- Purpose: hold a robot's elbow motor in the side of the upper arm, adjustable for belt tension.
- All positions are from the motor's axis, at the arm's machined seat; z runs along the arm toward the elbow, x forward.
- The motor weighs 1.5 kg. It has a 60 mm square flange in the plane of the seat, a 50 mm pilot and four clearance holes for M5 on a 70 mm circle at 45°. It hangs inward through a 65 mm window.
- Tapped M5 holes in the arm: (38, 0), (21, 41), (-22, 41).
- The belt runs at 83° from x to a pulley 182.5 mm away. Travel needed along it: 2 mm each way.
- The motor's pulley starts 7 mm outside the seat and the belt's edge 14.2 mm. The belt crosses over the hole at (21, 41).
- The belt drives with up to 74 N, plus its own tension, with the arm in any attitude. Covered and dry.
- Yearly need: 1,000.

One fixing hole lies under the belt, so the height of the stack matters. A 5 mm plate, a 1 mm washer and a 5 mm M5 head make 11 mm, and the belt's edge passes 3.2 mm above. The plate also stays 2 mm short of the pulley. Five millimetres still gives the M5 motor screws one diameter of thread in S235 steel.

The blank is laser cut, with the pilot hole left at 49 mm and then bored to 50, because the pilot sets the motor's position. Zinc plating protects it.

The three slots are 5.5 mm wide and lie at 83°, so the motor moves straight along the belt by 2 mm each way.

The flange area is 62 mm square with rounded corners, which fits inside the window. Only the R9 ears and the steel that joins them overlap the arm, and there the plate bears.

CAD program (build123d, mm):

```python
"""J3 motor plate.

The origin is on the motor's axis, in the plate's outer face. x points forward, y along the arm toward the elbow (the brief's z),
and z into the arm: the face at z = 5 lies on the arm's seat and the motor's flange.
"""

import math
from collections import namedtuple
from build123d import *

STOCK = 1.5  # on machined faces
LEAD = 0.5  # lead-in chamfers
PITCH = {3: 0.5, 4: 0.7, 5: 0.8, 6: 1, 10: 1.5, 12: 1.75, 16: 1.5}
CLEAR = {3: 3.4, 4: 4.5, 5: 5.5, 6: 6.6, 10: 11}


def polar(radius, angle, centre=(0, 0)):
    return centre[0] + radius * math.cos(math.radians(angle)), centre[1] + radius * math.sin(math.radians(angle))


LARGE_POWER = 6.5  # 4 x 0.75 mm2 (1.6 over the insulation) and a brake pair of 0.25: 5.6 A a mm2 at 4.2 A
SMALL_POWER = 4.5  # 6 x 0.25 mm2 (1.05): 4 A a mm2 at 1 A
Motor = namedtuple("Motor", "frame corner pilot circle screw flange stator brake encoder shaft shoulder reach lead")
MOTOR_80 = Motor(80, 51, 70, 90, 6, 8, 64, 32, 22, 19, 7, 25, LARGE_POWER)
MOTOR_60 = Motor(60, 39.5, 50, 70, 5, 6, 60, 30, 22, 14, 7, 25, LARGE_POWER)
MOTOR_40 = Motor(40, 26.5, 30, 46, 4, 5, 48, 26, 18, 8, 12.5, 20, SMALL_POWER)
BELT_SLACK = 2  # each way in the motor plates' slots


def bolts(diameter, count, start=0, centre=(0, 0)):
    return [polar(diameter / 2, start + 360 * k / count, centre) for k in range(count)]


def both(points):
    """The points, then their mirror images across the first axis in reverse order."""
    return points + [(p[0], -p[1], *p[2:]) for p in reversed(points) if p[1]]


def disc(d, centre=(0, 0)):
    return [(*centre, d / 2)]


def stadium(a, b, r):
    return [(*a, r), (*b, r)]


J1_PLATE_T = 6
J1_EARS = both([(26, 50), (-51, 25)])  # screws of the motor plate
J2_BELT_WAY = 61  # from the motor to the reducer
J2_PLATE_T = 6
J2_EARS = [(54, -26), (53, 17), (-14, 50)]
J3_BELT_WAY = 83
J3_PLATE_T = 5
J3_EARS = [(38, 0), (21, 41), (-22, 41)]
J4_BELT_WAY = 80.5
J4_PLATE_T = 4
J4_EARS = [(5, 32), (-17.5, 26)]  # one post inside the belt and one outside it
J5_PLATE_T = 4
J5_EARS = [(33, 0), (-33, 14), (-33, -14)]


def spot(axis, level, u, v):
    """A point at that level along the axis; u and v are the other two coordinates, in the order x, y, z."""
    return Vector({"X": (level, u, v), "Y": (u, level, v), "Z": (u, v, level)}[axis])


def arcs(circles, inset=0):
    """Start, middle, end and radius of the arc on each circle of an outline."""
    normals = []
    for (u0, v0, r0), (u1, v1, r1) in zip(circles, circles[1:] + circles[:1]):
        normals.append(math.degrees(math.atan2(v1 - v0, u1 - u0) - math.acos((r0 - r1) / math.hypot(u1 - u0, v1 - v0))))
    found = []
    for (u, v, r), a, b in zip(circles, normals[-1:] + normals, normals):
        sweep = (b - a) % 360 if r >= 0 else -((a - b) % 360)
        found.append((*(polar(r - inset, t, (u, v)) for t in (a, a + sweep / 2, b)), r - inset))
    return found


def outline(circles, axis="Z", level=0, inset=0):
    if len(circles) == 1:
        u, v, r = circles[0]
        return Wire.make_circle(r - inset, Plane(spot(axis, level, u, v), x_dir=spot(axis, 0, 0, -1), z_dir=spot(axis, 1, 0, 0)))
    bends, edges = arcs(circles, inset), []
    for (*points, r), following in zip(bends, bends[1:] + bends[:1]):
        if r:
            edges.append(Edge.make_three_point_arc(*(spot(axis, level, *p) for p in points)))
        edges.append(Edge.make_line(spot(axis, level, *points[2]), spot(axis, level, *following[0])))
    return Wire(edges)


def prism(circles, axis, start, end, inset=0):
    return Solid.extrude(Face(outline(circles, axis, start, inset)), spot(axis, end - start, 0, 0))


def rod(d, axis, start, end, at=(0, 0)):
    return prism(disc(d, at), axis, start, end)


def turned(profile, axis="Z", at=(0, 0)):
    """A solid of revolution from (diameter, level) corners."""
    section = Face(Wire.make_polygon([spot(axis, level, at[0], at[1] - d / 2) for d, level in profile]))
    return Solid.revolve(section, 360, Axis(spot(axis, 0, *at), spot(axis, 1, 0, 0)))


def aimed(origin, z_dir, x_dir=None):
    return Plane(origin, x_dir=x_dir, z_dir=z_dir).location


Seat = namedtuple("Seat", "name way floor top circles band fit island", defaults=(0, False, 0))  # band: width of a rim; island: a spigot left standing
Back = namedtuple("Back", "name way face depth centre d bore")  # faced from behind, through a bore
Tap = namedtuple("Tap", "name way level points d depth")
JigTap = namedtuple("JigTap", "name at along d depth")  # deep in a pocket, or on a slope
JigReam = namedtuple("JigReam", "name at along d depth")


def sign(way):
    return 1 if way[0] == "+" else -1


def core_d(d):
    return round(d - PITCH[d], 1)


def core_depth(d, depth):
    return depth + 2 * PITCH[d]


def hole(d, depth, tapped=False):
    """Profile of a drilled or tapped hole that opens at level 0 and runs toward negative levels."""
    core, deep = (core_d(d), core_depth(d, depth)) if tapped else (d, depth)
    thread = [(d, -depth), (core, -depth)] if tapped else []
    return [(0, STOCK), (d, STOCK), *thread, (core, -deep), (0, -deep - 0.3 * core)]


def swept(cut):
    """The metal that one feature takes away."""
    if isinstance(cut, (JigTap, JigReam)):
        return [aimed(cut.at, -Vector(cut.along)) * (turned(hole(cut.d, cut.depth, True)) if isinstance(cut, JigTap) else rod(cut.d, "Z", -cut.depth, STOCK))]
    axis, s = cut.way[1], sign(cut.way)
    if isinstance(cut, Back):
        return [rod(cut.d, axis, cut.face, cut.face - s * cut.depth, cut.centre)]
    if isinstance(cut, Seat):
        *centre, r = cut.circles[0]
        if cut.island:
            return [turned([(cut.island, cut.floor), (2 * r, cut.floor), (2 * r, cut.top), (cut.island - 2 * LEAD, cut.top), (cut.island, cut.top - s * LEAD)], axis, centre)]
        if cut.fit:
            return [turned([(0, cut.floor), (2 * r, cut.floor), (2 * r, cut.top - s * LEAD), (2 * (r + LEAD), cut.top), (0, cut.top)], axis, centre)]
        return [prism(cut.circles, axis, cut.floor, cut.top)]
    profile = [(d, cut.level + s * z) for d, z in hole(cut.d, cut.depth, isinstance(cut, Tap))]
    return [turned(profile, axis, p[:2]) for p in cut.points]


def hull(circles):
    """The circles that a taut band round them all touches."""
    farthest = [max(circles, key=lambda c: c[0] * u + c[1] * v + c[2]) for u, v in bolts(2, 72, 2)]
    return [c for c, before in zip(farthest, farthest[-1:] + farthest) if c != before]


def plate_outline(motor, ears):
    """A motor plate about its motor's axis: the convex band round the flange's corners and the ears."""
    corner = motor.frame * 3 / 8
    return hull([(*p, motor.frame / 8 + 1) for p in both([(corner, corner), (-corner, corner)])] + [(*p, 3 + motor.frame / 10) for p in ears])


def flat(circles, inset=0):
    return Face(outline(circles, inset=inset))


Plate = namedtuple("Plate", "circles thickness cut cuts")


def motor_holes(motor):
    return bolts(motor.circle, 4, 45)


def motor_plate(motor, ears, thickness, way):
    screw = 4 if motor is MOTOR_40 else 5
    slots = [stadium(polar(-BELT_SLACK, way, p), polar(BELT_SLACK, way, p), CLEAR[screw] / 2) for p in ears]
    return Plate(plate_outline(motor, ears), thickness, [disc(motor.pilot - 1), *slots],
                 [Seat("motor pilot", "+Z", -0.5, thickness, disc(motor.pilot), 1, True), Tap("motor screws", "+Z", thickness, motor_holes(motor), motor.screw, thickness + 2)])


MOTOR_PLATES = {
    1: motor_plate(MOTOR_80, J1_EARS, J1_PLATE_T, 0),
    2: motor_plate(MOTOR_80, J2_EARS, J2_PLATE_T, J2_BELT_WAY),
    3: motor_plate(MOTOR_60, J3_EARS, J3_PLATE_T, J3_BELT_WAY),
    4: motor_plate(MOTOR_40, [(-u, v) for u, v in J4_EARS], J4_PLATE_T, 180 - J4_BELT_WAY),
    5: motor_plate(MOTOR_40, J5_EARS, J5_PLATE_T, 0),
}
spec = MOTOR_PLATES[3]

with BuildPart() as piece:
    with BuildSketch():
        add(flat(spec.circles))
        add([flat(circles) for circles in spec.cut], mode=Mode.SUBTRACT)
    extrude(amount=spec.thickness)
    for cut in spec.cuts:
        add(swept(cut), mode=Mode.SUBTRACT)

result = piece.part
```
